A robot gripper for cloth has a vertical spine of 40 mm slot profile. This part crosses the spine's front and carries one gripping head. Distances are from the spine's centre line.

- The head clamps with a 60 mm long bar that slides in a 10 mm T-slot along the part's front. The bar's centre must reach from 10 to 90 mm left.
- Bought end caps for 40 mm profile, with 10 mm plugs, close both ends and stop the bar.
- A 6 mm dowel stands 18 mm out of the spine at the crossing and sets the part's place.
- Two angle brackets, 38 mm wide and centred on the spine, hold it from above and below, with tabs and nuts for 10 mm slots.
- The head weighs 0.66 kg, and gravity and the robot together give 30 m/s².
- 20 a year, used indoors.

The bar, the brackets and the caps are all made for 40 mm slot profile, so this is a length of 40 × 40 mm slot profile in 6063-T6, sawn to length. The only machining is one dowel seat.

The bar's travel sets the length. With its centre 90 mm left, its end is at 120 mm; with its centre 10 mm left, the other end is 20 mm right. The brackets also need 19 mm on the right. I run the profile from 124 mm left to 26 mm right, 150 mm in all, which gives the bar 90 mm of travel.

The head's 0.66 × 30 = 20 N acts at most 94 mm out, so this lever puts 1.9 N m on the joint, which is little for this section.

The dowel seat is 6.03 mm, reamed through the floor of the rear slot into the core. Only 1.7 mm of wall is left there on the centre line, so the dowel places the part and the brackets carry the load.

The part in CadQuery (millimetres):

```python
"""Stub. z runs to the right from its left end, +x to the rear and +y up; the spine's centre line crosses at z = 124."""

import cadquery as cq

PROFILE, PROFILE_CORNER, CORE = 40, 3, 10
HALF = PROFILE / 2
SLOT, LIP, ROOM, ROOM_DEPTH, FLOOR, SLOT_DEPTH = 10, 3, 22, 8, 11.4, 13.3
VOID, VOID_WALL, VOID_CORNER = 6.4, 1.3, 1.5
STUB_L = 150
STUB_X = -124
DOWEL_SEAT = 6.03


def profile_bar(length):
    lip, shoulder, floor = HALF - LIP, HALF - ROOM_DEPTH, HALF - SLOT_DEPTH
    side = [(HALF + 1, SLOT / 2), (lip, SLOT / 2), (lip, ROOM / 2), (shoulder, ROOM / 2), (floor, FLOOR / 2)]
    slot = cq.Workplane("XY").polyline(side + [(x, -y) for x, y in reversed(side)]).close().extrude(length)
    pitch = PROFILE - 2 * VOID_WALL - VOID
    voids = (
        cq.Workplane("XY")
        .rarray(pitch, pitch, 2, 2)
        .rect(VOID, VOID)
        .extrude(length)
        .edges("|Z")
        .fillet(VOID_CORNER)
    )

    def at_slot_mouth(edge):
        c = edge.Center()
        x, y = abs(c.x), abs(c.y)
        return abs(max(x, y) - HALF) + abs(min(x, y) - SLOT / 2) < 0.01

    section = cq.Workplane("XY").rect(PROFILE, PROFILE).extrude(length).edges("|Z").fillet(PROFILE_CORNER)
    for i in range(4):
        section = section.cut(slot.rotate((0, 0, 0), (0, 0, 1), 90 * i))
    section = section.edges("|Z").filter(at_slot_mouth).fillet(1)
    core = cq.Workplane("XY").circle(CORE / 2).extrude(length)
    return section.cut(voids).cut(core)


length = STUB_L
dowel_at = -STUB_X

dowel_seat = cq.Workplane("YZ", origin=(HALF, 0, dowel_at)).circle(DOWEL_SEAT / 2).extrude(-HALF)

result = profile_bar(length).cut(dowel_seat)
```
